- Fixed middle piece of a robot's wrist drive: it holds the gear's toothed ring, the motor shaft's front bearing and its seal, and joins them to the motor housing.
- Datum: the back of the toothed ring, z towards the motor.
- Toothed ring: 50 mm across, held by eight M3 screws on a 44 mm circle, every 45° from 0°. They come from the motor side and end in the fixed ring of the output bearing below, which centres the toothed ring and carries the arm beyond. The next wrist drive can tilt that bearing with about 34 N m.
- Seal 20 x 26 x 4 from z = 0; ball bearing 20 x 27 x 4 from z = 5.5, thrust about 50 N both ways.
- Motor housing: face at z = 2.5, 70 mm across, with a 54 mm bore. Eight M3 screws on a 64 mm circle, every 45° from 0°, come from its side and reach z = -3.
- Turning screw heads below, on the same circle, rise to z = -4. They are 5.5 mm wide and are reached from the motor side, every 45° from 22.5°.
- Peak torque 34 N m. Gear and shaft must share one axis within hundredths.
- 1,800 a year.

This piece takes its centre from the gear and passes it on to the shaft's bearing and the motor housing, so I turn it from 6061-T6 bar, with the gear's and the bearing's seats held to 0.02 mm of one another. The gear's seat has 0.01 mm of play on the 50 mm ring, and the 54 mm register has the same in the motor housing.

A 4 mm web carries the seal and takes the eight gear screws. At 34 N m each passes 34 / 0.022 / 8 = 193 N. At a friction of 0.15 that needs 1.3 kN of clamping. Tilting the output bearing with 34 N m pulls the worst screw with another 4 × 34 / 0.044 / 8 = 386 N. Together that is 1.7 kN, and even a class 8.8 M3 clamps with about 2 kN. Above the web, a collar with a 3 mm wall holds the bearing. Its seat is 0.02 mm over size, for bonding, because the thrust comes both ways and a shoulder stops only one.

The rim reaches down to z = -3.5. That gives the M3 screws from the motor side 5.5 mm of thread and still clears the turning heads by 0.5 mm. Eight notches, 6.8 mm wide and open to the outside, let those screws and their key pass.

The model, in build123d:

```python
"""Wrist front carrier. Its z = 0 is the drive's output face, 27.5 mm below the brief's datum; z runs the same way."""

import math
from dataclasses import dataclass
from functools import cache
from build123d import *

LEAD_IN = 0.5
CLOSE = 0.01  # play on the diameter: of the gear's seat, and of the register in the motor housing
SLIP = 0.02  # under bearing rings and hubs that slide on by hand
GRIP = 0.02  # of pressed pins and the wave generator; most bearing seats take half
HORN_ANGLES = (0, 120, 240)  # of the motor housing
HORN_RELIEF = 0.3  # they pass the deck freely
ENCODER_GAP, SENSOR, HEAD_BOARD = 0.6, (3, 3, 0.9), 1
MOTOR_HUB = 7.5
CARRIER_WEB = 2
HEAT_PLATE = 3
SPACER = 3
BRAKE_FLOAT = 1
REGISTER = 1.5  # front carrier into motor housing
SEAL_WIDTH = 4
SCREWS = {2.5: (4.5, 2, 0.45, 2.9), 3: (5.5, 2.5, 0.5, 3.4), 4: (7, 3, 0.7, 4.5), 6: (10, 5, 1, 6.6), 8: (13, 6, 1.25, 9)}
CLEAR = {d: row[3] for d, row in SCREWS.items()}


@dataclass(eq=False)
class Joint:
    """One size of joint. Its z runs from the output face to the cap, and its x into the branch."""
    name: str
    d: float  # housing
    axis: float  # output face to branch axis
    branch: float  # joint axis to branch face
    blend: float
    top: float  # branch axis to the cap's crown
    seam: float  # branch axis to the middle of the cap's seam
    slant: float  # of that seam
    crown: float  # radius of the cap's top
    tilt: float  # of the cap's top
    cap_angles: tuple
    notch: float  # width of the cap's screw notches
    ring: float  # width of the chrome-plated seam ring
    pilot: float  # bore of the branch
    flange: float  # thickness of the branch flange
    link_circle: float
    link_angles: tuple  # where a straight driver passes over the cap's rim or under the deck
    count: int  # screws at each face
    screw: float
    circle: float  # output screws and cap screws
    clock: float  # first output screw on the next link
    access_angle: float  # first access hole in the housing
    access: float
    output: float  # thickness of the output flange
    size: int  # strain wave unit, hat type
    ratio: int
    gear_d: float
    hat: float
    race: float  # width of the crossed roller bearing
    roller_circle: float
    teeth_d: float
    spline_d: float
    spline_w: float
    spline_z: float  # back of the circular spline
    spline_circle: float
    web: float  # of the front carrier
    motor_flange: float
    deck: float  # the housing's wall that carries the drive
    motor: tuple  # outside, stator bore, rotor bore, stack, end winding, bare rim
    can_d: float  # motor housing
    bearing: tuple  # bore, outside, width
    front_fit: tuple  # grip and grade of the front bearing's journal, which holds the wave generator's thrust toward the cap
    seal_d: float
    nose: tuple  # of the motor shaft, and the outside of its seal
    spring: float  # wave washer as fitted
    back: float  # rear wall of the motor housing
    seat: float  # shaft ends
    flats: float
    circlip: tuple  # DIN 471: groove, thickness
    bore: float  # clear for the wires
    tube_d: float
    tube_grip: float  # of the tube in the output flange
    tube_bearing: tuple  # bore, outside, width
    brake: tuple  # outside, height
    encoder: tuple  # motor ring, output ring
    release: float  # angle of the brake's first release screw
    brake_lead: float  # angle at which its wires leave
    stack_circle: float
    horn_bore: float
    horn: float  # half its width
    ledge_angle: float  # from its screw to its ledge's
    plate_d: float
    bridge: float  # joint axis to the MOSFETs
    ear: float  # width of the heat plate's arms
    loom: float  # bore of the grommet that grips the loom
    post: float  # length of the cap posts
    board_d: float
    wire_gap: tuple  # the flat on the board that the loom passes: angle, distance
    lead_gap: float  # distance of the flats that the brake and encoder leads pass
    lengths: tuple  # of output, spline, motor and drive screws

    def __post_init__(self):
        self.r, self.branch_r, self.bore_r = self.d / 2, self.d / 2 - 0.5, self.gear_d / 2 + 0.5
        self.step = 360 / self.count
        self.race_z = self.output + self.hat + self.race
        self.web_z = self.spline_z + self.web
        self.deck_z = self.web_z - REGISTER + self.motor_flange
        self.bearing_z = self.spline_z + SEAL_WIDTH + 1.5
        self.rotor_z = self.bearing_z + self.bearing[2] + 1
        self.stack_z = self.rotor_z + 2
        self.stack_end = self.stack_z + self.motor[3]
        self.back_z = self.stack_end + self.motor[4] + 1
        self.brake_z = self.back_z + self.back
        self.brake_end = self.brake_z + self.brake[1]
        self.cam_z, self.cam_end = self.spline_z - self.spline_w - 1, self.spline_z - 0.5
        self.boss_z = self.output + 2 * SEAL_WIDTH
        self.shaft_z, self.nose_z = self.boss_z - SEAL_WIDTH + 0.5, self.cam_z - self.circlip[1] - 3.5
        self.track_z = self.brake_end + 4.6
        self.journal_end, self.ring_z, self.shaft_end = self.brake_z - BRAKE_FLOAT, self.track_z - MOTOR_HUB, self.track_z - 2
        self.head_z = self.track_z + ENCODER_GAP + SENSOR[2]
        self.carrier_z = self.head_z + HEAD_BOARD
        self.plate_z = self.carrier_z + CARRIER_WEB + 0.5
        self.post_z = self.plate_z + HEAT_PLATE
        self.tube_end = self.post_z + 0.4
        self.board_z = self.post_z + SPACER
        self.horn_r, self.ledge_angles = self.can_d / 2 - HORN_RELIEF, [a + self.ledge_angle for a in HORN_ANGLES]
        self.release_angles = [a + self.release for a in HORN_ANGLES]
        self.access_angles = self.angles(self.access_angle)
        between = self.angles(self.access_angle + self.step / 2)
        self.motor_angles = between[1::self.count // 2]
        self.drive_angles = [a for a in between if a not in self.motor_angles]
        self.flange_angles = self.angles(self.clock + self.step / 2)[1::self.count // 4]
        self.dowel_at = polar(self.link_circle / 2 - 1, self.step / 4 + 0.5)

    def angles(self, first=0):
        return [first + k * self.step for k in range(self.count)]


def polar(r, angle, z=0):
    return Vector(r * math.cos(math.radians(angle)), r * math.sin(math.radians(angle)), z)


def circle(d, angles, z=0):
    return [polar(d / 2, a, z) for a in angles]


WRIST = Joint(
    "Wrist", d=77, axis=48, branch=50, blend=5.5, top=56, seam=22, slant=28, crown=300, tilt=5, cap_angles=(0, 125, 235), notch=6.5, ring=3.5,
    pilot=50, flange=7, link_circle=59, link_angles=(0, 50, 130, 180, 230, 310),
    count=8, screw=3, circle=64, clock=23.5, access_angle=22.5, access=6.8, output=4,
    size=14, ratio=100, gear_d=70, hat=2.4, race=14.1, roller_circle=53, teeth_d=35.6, spline_d=50, spline_w=6, spline_z=27.5, spline_circle=44,
    web=4, motor_flange=4.5, deck=6, motor=(50, 35, 26, 8, 4, 1.6), can_d=55, bearing=(20, 27, 4), front_fit=(GRIP / 2, "js6"), seal_d=26, nose=(18, 24), spring=1.2, back=6.5,
    seat=19, flats=18.1, circlip=(18, 1.2), bore=13, tube_d=15, tube_grip=0.04, tube_bearing=(15, 21, 4), brake=(41, 12), encoder=(38, 28),
    release=100, brake_lead=280, stack_circle=49, horn_bore=43, horn=4, ledge_angle=20, plate_d=43, bridge=20, ear=6.5,
    loom=2, post=10, board_d=65, wire_gap=(-36, 28), lead_gap=28, lengths=(25, 16, 10, 16))


def chamfered(section):
    """The corners (r, z) of a section; a third number chamfers that corner."""
    corners = []
    for k, (r, z, *size) in enumerate(section):
        for other in (section[k - 1], section[(k + 1) % len(section)]) if size else ():
            share = size[0] / math.dist((r, z), other[:2])
            corners.append((r + (other[0] - r) * share, z + (other[1] - z) * share))
        if not size:
            corners.append((r, z))
    return corners


def turned(section):
    with BuildPart() as body:
        with BuildSketch(Plane.XZ):
            Polygon(*chamfered(section), align=None)
        revolve(axis=Axis.Z)
    return body.part


def radial(d, angles, z=0):
    """Places on a circle, each with its x pointing outward."""
    return [Rot(0, 0, a) * Pos(d / 2, 0, z) for a in angles]


def bearing_lip(bearing):
    """The bore of a shoulder that touches the outer ring only."""
    bore, outside, _ = bearing
    return outside - (outside - bore) * 0.4


def register_d(j):
    return j.motor[0] + 4


def front_carrier_section(j):
    front, rim, seat, lip = j.spline_z - 3.5, j.gear_d / 2, (j.bearing[1] + SLIP) / 2, min(bearing_lip(j.bearing), j.seal_d - 2) / 2
    register, top = (register_d(j) - CLOSE) / 2, j.bearing_z + j.bearing[2]
    return [((j.spline_d + CLOSE) / 2, front, LEAD_IN), (rim, front, 0.3), (rim, j.web_z - REGISTER, 0.3), (register, j.web_z - REGISTER), (register, j.web_z, 0.3),
            (seat + 3, j.web_z), (seat + 3, top, LEAD_IN), (seat, top, 0.3), (seat, j.bearing_z), (bearing_lip(j.bearing) / 2 + 0.1, j.bearing_z), (lip, j.bearing_z - 0.5),
            (lip, j.spline_z + SEAL_WIDTH), (j.seal_d / 2, j.spline_z + SEAL_WIDTH), (j.seal_d / 2, j.spline_z, LEAD_IN), ((j.spline_d + CLOSE) / 2, j.spline_z)]


def access_notches(j):
    """Ways for the output screws and their driver."""
    with BuildPart() as notches:
        with BuildSketch():
            with Locations(radial(j.circle + 8, j.access_angles)):
                SlotCenterToCenter(8, j.access)
        extrude(amount=j.deck_z)
    return notches.part


@cache
def make_front_carrier(j):
    with BuildPart() as carrier:
        add(turned(front_carrier_section(j)))
        add(access_notches(j), mode=Mode.SUBTRACT)
        with Locations(circle(j.spline_circle, j.angles(j.access_angle + j.step / 2), j.web_z)):
            Hole(CLEAR[j.screw] / 2)
        with Locations(circle(j.circle, j.drive_angles + j.motor_angles, j.web_z)):
            Hole(j.screw / 2)
    return carrier.part


result = make_front_carrier(WRIST)
```
